This plate closes a hip gearbox and carries the motor beside it. Datum: joint axis and the face toward the gear; motor toward −X, heights outward.

- Gear ring: spigot 67 × 1.2; eight M4 pass through on a 75 circle, from 22.5°.
- Ball bearing 26 × 5 from height 1, sliding; behind it a washer 21.5/25.7 × 0.6.
- Motor, 0.6 kg, on the gear side at X −129.8, sliding 2 each way: spigot 24, four M4 on a 50 circle from 0°, leads at X −154.8, Y ±20.
- Belt: underside at height 9.5; pulls 150 N at 14.5.
- Belt pulley on the joint axis: 43.4 wide from height 9; its collar, 19.6 wide, reaches down to the bearing at height 6.
- Sensor feet, 10 wide: height 8, Y ±35, M3.
- Board spacers, M3: X −46 and −116, Y ±37.
- Casing: M3 passing at X −58, Y ±47 and X −166, Y ±38; M3 threads at X −183, Y ±33. Inside it is 114 high, to X −192.
- Wires, 16 wide, at X −66.

Shocks of 5 g. 120 a year, for both sides.

The brief wants two accurate seats on one axis and a motor that can slide. I mill the plate from 7075-T6 and bore gear pilot and bearing seat in one set-up. It is symmetrical about X, so one part serves both hips.

The plate is 4 mm thick. Beside the wire window about 35 mm of metal is left across it, or 93 mm³. The belt gives 150 N × 12.5 mm and the motor at 5 g gives 30 N × 52 mm, together 3.4 N·m and 37 MPa.

A ring raises the gear screws' seats to 6.5 mm. Button heads of 2.2 mm then end 0.8 mm under the belt. The ring is scalloped between the screws, but whole under the sensor's feet. The centre rises to 8 mm, so that a 1.4 mm lip holds the washer behind the bearing.

Spigot and screw holes of the motor are slots, 2 mm each way. Three more windows take out weight.

The M3 threads of the sensor's feet are blind. The edge of a thread that ran through to the gear side would lie at 35 − 1.5 = 33.5 mm from the axis, which is the gear pilot's radius, and leave no wall between thread and seat. Both holes are drilled 2.5 mm wide and 6 mm deep from the foot, with 4.5 mm of thread, so that the tap has three pitches to run out. Their full width ends at height 2, above the 1.5 mm deep seat, and the gearbox stays closed. Screws M3 × 10 would reach 6 mm into the feet and jam before they clamp the sensor. I ask the sensor's designer for M3 × 8, which reach 4 mm.

The model, in CadQuery:

```python
"""Hip carrier. The face toward the gear, height 0 in the brief, is at Z = 64."""

import math
import cadquery as cq

CLEAR = {3: 3.4, 4: 4.5, 5: 5.5, 6: 6.6, 8: 9}
RING_SLIP = 0.02
CARRIER_Z = 64
DECK_Z = 68
BOSS_Z = 72
CROWN_D, CROWN_Z, SCALLOP, DECK_RECESS = 84, 70.5, (8, 13), (33, 59)  # the screws on the crown pass under the belt; scallop: degrees each way, wide
SPLINE_PILOT = 67
SPLINE_PILOT_H = 1.5
SPLINE_PCD = 75
OUTER_BEARING = (17, 26, 5)
OUTER_BEARING_Z = 65
WAVE_WASHER = (21.5, 25.7, 0.6)
PILOT_Z, WAVE_WASHER_Z = CARRIER_Z + SPLINE_PILOT_H, OUTER_BEARING_Z + OUTER_BEARING[2]
MOTOR_PILOT = 24
MOTOR_PCD = 50
MOTOR_LEADS, LEAD_PORT_D = [(-25, 20), (-25, -20)], 14  # phases, sensors
BELT_PITCH = 5
PITCH_LINE = 0.57
MOTOR_TEETH = 20
HIP_TEETH = 28
HIP_BELT = 380
MOTOR_SLIDE = 2
HIP_BOARD = (-81, 0)
BRIDGE_FEET = [(0, -35), (0, 35)]
SERVO_HOLES = [(x, y) for x in (-35, 35) for y in (-37, 37)]
HIP_BUS_WINDOW = (-79, -51, -9, 9, 5)
HIP_COVER_SCREWS = [(x, s * y) for x, y in ((-58, 47), (-166, 38)) for s in (-1, 1)]
HIP_NOTCH = (-183, -33)
HIP_CARRIER_R = 42.5
HIP_CARRIER = [(-40, 42.5, 10), (-50, 53, 6), (-66, 53, 6), (-76, 44, 10), (-172, 44, 10), (-189, 38, 5)]  # upper half
HIP_CARRIER_WINDOWS = [HIP_BUS_WINDOW, (-109, -55, 15, 33, 6), (-109, -55, -33, -15, 6), (-182, -166, -27, 27, 6)]


def polar(r, angle, about=(0, 0)):
    return about[0] + r * math.cos(math.radians(angle)), about[1] + r * math.sin(math.radians(angle))


def bolt_circle(pcd, count, start=0):
    return [polar(pcd / 2, start + 360 * k / count) for k in range(count)]


def moved(spots, by):
    return [(x + by[0], y + by[1]) for x, y in spots]


def level(z):
    return cq.Workplane("XY", origin=(0, 0, z))


SPLINE_SCREWS = bolt_circle(SPLINE_PCD, 8, 22.5)
MOTOR_SCREWS = bolt_circle(MOTOR_PCD, 4)
SCALLOPS = range(0, 360, 360 // len(SPLINE_SCREWS))


def tip_radius(teeth):
    return teeth * BELT_PITCH / (2 * math.pi) - PITCH_LINE


def belt_centres(belt, teeth):
    straight, step = belt - BELT_PITCH * (teeth + MOTOR_TEETH) / 2, 2 * (tip_radius(teeth) - tip_radius(MOTOR_TEETH))
    return round((straight + math.sqrt(straight ** 2 - 2 * step ** 2)) / 4, 1)


HIP_MOTOR = (-belt_centres(HIP_BELT, HIP_TEETH), 0)


def crown():
    """The ring that takes the circular spline's screws, scalloped between them."""
    ring = level(DECK_Z).circle(CROWN_D / 2).circle(DECK_RECESS[1] / 2).extrude(CROWN_Z - DECK_Z)
    sweep, wide = SCALLOP
    r = CROWN_D / 2
    inner, outer = r - wide / 2, r + wide / 2
    scallop = (
        level(DECK_Z)
        .moveTo(*polar(inner, -sweep))
        .threePointArc((inner, 0), polar(inner, sweep))
        .threePointArc(polar(wide / 2, sweep + 90, polar(r, sweep)), polar(outer, sweep))
        .threePointArc((outer, 0), polar(outer, -sweep))
        .threePointArc(polar(wide / 2, -sweep - 90, polar(r, -sweep)), polar(inner, -sweep))
        .close()
        .extrude(CROWN_Z - DECK_Z)
    )
    for a in SCALLOPS:
        if a % 180 != 90:  # whole under the encoder bridge's feet
            ring = ring.cut(scallop.rotate((0, 0, 0), (0, 0, 1), a))
    return ring


# The plate that closes the reducer and carries motor and servo board
thick = DECK_Z - CARRIER_Z
upper = [(x, y) for x, y, r in HIP_CARRIER]
lower = [(x, -y) for x, y in reversed(upper)]
plate = (
    level(CARRIER_Z)
    .moveTo(0, -HIP_CARRIER_R)
    .threePointArc((HIP_CARRIER_R, 0), (0, HIP_CARRIER_R))
    .polyline(upper + lower, includeCurrent=True)
    .close()
    .extrude(thick)
)
for x, y, r in HIP_CARRIER:
    for s in (-1, 1):
        corner = cq.selectors.NearestToPointSelector((x, s * y, CARRIER_Z + thick / 2))
        plate = plate.edges(corner).fillet(r)

for x0, x1, y0, y1, r in HIP_CARRIER_WINDOWS:
    window = (
        level(CARRIER_Z)
        .center((x0 + x1) / 2, (y0 + y1) / 2)
        .rect(x1 - x0, y1 - y0)
        .extrude(thick)
        .edges("|Z")
        .fillet(r)
    )
    plate = plate.cut(window)

# The motor is drawn back in its slots to tension the belt, and clamped by its four screws
for spots, w in (([HIP_MOTOR], MOTOR_PILOT + 0.1), (moved(MOTOR_SCREWS, HIP_MOTOR), CLEAR[4])):
    plate = plate.cut(level(CARRIER_Z).pushPoints(spots).slot2D(2 * MOTOR_SLIDE + w, w).extrude(thick))

hub = level(DECK_Z).circle(DECK_RECESS[0] / 2).extrude(BOSS_Z - DECK_Z)
feet = level(DECK_Z).pushPoints(BRIDGE_FEET).circle(5).extrude(BOSS_Z - DECK_Z)
body = plate.union(crown()).union(hub).union(feet)

body = body.cut(level(CARRIER_Z).circle(SPLINE_PILOT / 2).extrude(PILOT_Z - CARRIER_Z))  # H7 for the circular spline
body = body.cut(
    level(CARRIER_Z).circle((OUTER_BEARING[1] + RING_SLIP) / 2).extrude(WAVE_WASHER_Z + WAVE_WASHER[2] - CARRIER_Z)
)  # G7 for bearing 6803

top = level(BOSS_Z)
for spots, d in (
    ([(0, 0)], WAVE_WASHER[0]),
    (SPLINE_SCREWS, CLEAR[4]),
    (moved(SERVO_HOLES, HIP_BOARD), 3),
    (moved(MOTOR_LEADS, HIP_MOTOR), LEAD_PORT_D),
    (HIP_COVER_SCREWS, CLEAR[3]),
    ([HIP_NOTCH, (HIP_NOTCH[0], -HIP_NOTCH[1])], 3),
):
    body = body.copyWorkplane(top).pushPoints(spots).hole(d)

for d, deep in ((3, 4.5), (2.5, 6)):  # blind M3 threads: run through, they would break into the circular spline's seat
    body = body.copyWorkplane(top).pushPoints(BRIDGE_FEET).hole(d, deep)

result = body
```
